Four round keys on an instrument's keypad pass a finger's push through a 3 mm thick front panel to small switches behind it, so 4,000 are needed a year. Each works in a 15.5 mm hole under a thin unbroken film that lies on the panel and should stay flat; on the hole's axis, 1.2 mm behind the panel, is the 3.5 mm wide tip of a switch that moves 0.25 mm and takes up to 3 N. Behind the panel, a display's edge comes within 9.1 mm of that axis, and the key must not fall out when the panel is handled before the film is on.

The key fills the space between film and switch: 3 + 1.2 = 4.2 mm high, so its top is level with the panel and the film lies flat. It is moulded in ABS.

The button is 15 mm across, which leaves 0.25 mm all round in the hole. A flange 16.8 mm across and 0.9 mm thick sits behind the panel and is too wide to pass the hole. Its radius of 8.4 mm stays 0.7 mm from the display. With the key resting on its switch, the flange has 1.2 - 0.9 = 0.3 mm to the panel, so the panel never presses the switch by itself.

A solid button would be thick and sink at the top as it cools. I core it from below to walls of 1.5 mm and leave a stem 2.4 mm across in the middle, which ends level with the flange and meets the switch's tip. Sides and core have 1° draft, and the mould parts on top of the flange.

The model, in build123d:

```python
"""Round key. The z axis is the hole's axis and points to the finger; z = 0 is the top of the flange, 0.3 mm behind the panel (here called bezel) when the key rests on its switch."""

from build123d import *

ON = (Align.CENTER, Align.CENTER, Align.MIN)
UP = (0, 0, 1)
DOWN = (0, 0, -1)
BEZEL_WALL = 3
DRAFT = 1
KEY_FLANGE = 0.9
KEY_WALL, KEY_LASH = 1.5, 0.3  # a key rests on its switch, this far under the bezel
KEY_H = BEZEL_WALL + KEY_LASH


def key_outline(name, grow=0):
    with BuildSketch() as key:
        if name == "Round key":
            Circle(7.5 + grow)
        elif name == "Enter key":
            RectangleRounded(12.5 + 2 * grow, 12.5 + 2 * grow, 1 + grow)
        else:
            Polygon((-4.5, -7.5), (9, 0), (-4.5, 7.5), align=None)
            fillet(key.vertices(), 0.8)
            if grow:
                offset(amount=grow)
    return key.sketch


name = "Round key"

with BuildPart() as key:
    extrude(key_outline(name), amount=KEY_H, dir=UP, taper=DRAFT)
    extrude(key_outline(name, 0.9), amount=KEY_FLANGE, dir=DOWN)
    if name != "Arrow key":  # hollow round the stem that presses the switch
        with BuildSketch(Plane.XY.offset(-KEY_FLANGE)):
            add(key_outline(name, -KEY_WALL / 2))
            offset(amount=-KEY_WALL / 2, kind=Kind.INTERSECTION)
        extrude(amount=KEY_FLANGE + KEY_H - KEY_WALL, taper=DRAFT, mode=Mode.SUBTRACT)
        with Locations((0, 0, -KEY_FLANGE)):
            Cone(1.2, 1.3, KEY_H, align=ON)

result = key.part
```
